In a sprung gripper head, this part guides the head along a fixed stem and centres the pieces stacked round it. Heights are from the underside of the head's plate.
- Stem: 11.96 mm, ground stainless, sliding 10 mm, without grease.
- Around it, all bored 18 mm: the plate from 0 to 10 mm, an air block from 10 to 22, and a collar with a blind seat from 22 to 32.
- The air block has a ring channel from 13.75 to 18.25 mm, open toward this part. It holds −80 to +120 kPa and must be sealed above and below.
- A 4 mm pin crosses at 7.6 mm.
- A cap with an M18 × 1 thread closes the lower end. There are 29 mm of room below the plate, cap included.
- A push 52 mm off the axis must not lock the slide at a friction of 0.2.
- 400 a year.

Locking sets the length. Bearings a distance L apart lock at L / (2 × 0.2), so 52 mm needs at least 21 mm between them. I make the bush 45 mm long, from 13 mm below the plate to the collar's seat, and press an 8 mm PTFE-lined liner into each end. They stand 37 mm apart and lock only at 92 mm.

It is turned from 6061 in one chucking, with a single 14 mm bore for both liners, so they line up. Outside it is 17.96 mm, to slide into the 18 mm seats. Two grooves, 2 mm wide, hold O-rings on either side of the air channel; 0.85 mm of wall remains under them.

The lower liner sits under the thread and swells it slightly, so the thread is cut 0.08 mm under size, within 6g, and still passes the plate. A plain 16.7 mm nose leads the cap on. The pin's holes are reamed to 4.02 mm, a slip fit.

The part in CadQuery (millimetres):

```python
"""Guide bush. z = 0 is its lower end, 13 mm below the underside of the plate."""

import cadquery as cq

LEAD_IN = 0.5  # chamfer on the upper end and the pin's holes
EDGE = 0.4  # chamfer on the nose and the bore's mouths
GLAND_DEPTH = 1.15
GLAND_W = 2
PLATE_T = 10
AIR_H = 12
BUSH_SEAT, BUSH_PLAY = 18, 0.04  # the bush centres plate, air block and collar
BUSH_IN_COLLAR, BUSH_BELOW = 10, 13  # the collar hangs on its upper end; its lower end stands out below the plate
BUSH_D, BUSH_LEN = BUSH_SEAT - BUSH_PLAY, BUSH_BELOW + PLATE_T + AIR_H + BUSH_IN_COLLAR
LINER_D = 14
GLAND_EDGE = 2.1
BUSH_GLANDS = (BUSH_BELOW + PLATE_T + GLAND_EDGE, BUSH_BELOW + PLATE_T + AIR_H - GLAND_EDGE)
PIN_D = 4
PIN_HOLE = 4.02
PIN_BED_DEPTH = 4.5
PIN_FLOAT = 0.1
PIN_H = BUSH_BELOW + PLATE_T - PIN_BED_DEPTH + PIN_FLOAT + PIN_D / 2  # above the lower ends of stem and bush
CAP_THREAD = 18
BUSH_NOSE_D, BUSH_NOSE_LEN, BUSH_RELIEF_D, BUSH_RELIEF_Z = 16.7, 3, 16.5, 11.5  # the nose leads the cap on as it takes up the spring

BUSH_PROFILE = [(BUSH_NOSE_D / 2 - EDGE, 0), (BUSH_NOSE_D / 2, EDGE), (BUSH_NOSE_D / 2, BUSH_NOSE_LEN),
                (CAP_THREAD / 2, BUSH_NOSE_LEN + (CAP_THREAD - BUSH_NOSE_D) / 2), (CAP_THREAD / 2, BUSH_RELIEF_Z)]

# The turned body, with the relief of the cap's thread and the chamfered bore
bush = (
    cq.Workplane("XZ")
    .polyline([
        (LINER_D / 2 + EDGE, 0),
        *BUSH_PROFILE,
        (BUSH_RELIEF_D / 2, BUSH_RELIEF_Z),
        (BUSH_RELIEF_D / 2, BUSH_RELIEF_Z + GLAND_W),
        (BUSH_D / 2, BUSH_RELIEF_Z + GLAND_W),
        (BUSH_D / 2, BUSH_LEN - LEAD_IN),
        (BUSH_D / 2 - LEAD_IN, BUSH_LEN),
        (LINER_D / 2 + EDGE, BUSH_LEN),
        (LINER_D / 2, BUSH_LEN - EDGE),
        (LINER_D / 2, EDGE),
    ])
    .close()
    .revolve(360, (0, 0, 0), (0, 1, 0))
)

# Glands for the O-rings
glands = (
    cq.Workplane("XZ")
    .pushPoints([(BUSH_SEAT / 2, z) for z in BUSH_GLANDS])
    .rect(2 * GLAND_DEPTH, GLAND_W)
    .revolve(360, (0, 0, 0), (0, 1, 0))
)

# The pin's holes, through both walls, with their lead-ins
pin_holes = (
    cq.Workplane("XY", origin=(0, 0, PIN_H))
    .polyline([
        (0, -BUSH_D / 2),
        (PIN_HOLE / 2 + LEAD_IN, -BUSH_D / 2),
        (PIN_HOLE / 2, -BUSH_D / 2 + LEAD_IN),
        (PIN_HOLE / 2, BUSH_D / 2 - LEAD_IN),
        (PIN_HOLE / 2 + LEAD_IN, BUSH_D / 2),
        (0, BUSH_D / 2),
    ])
    .close()
    .revolve(360, (0, 0, 0), (0, 1, 0))
)

result = bush.cut(glands).cut(pin_holes)
```
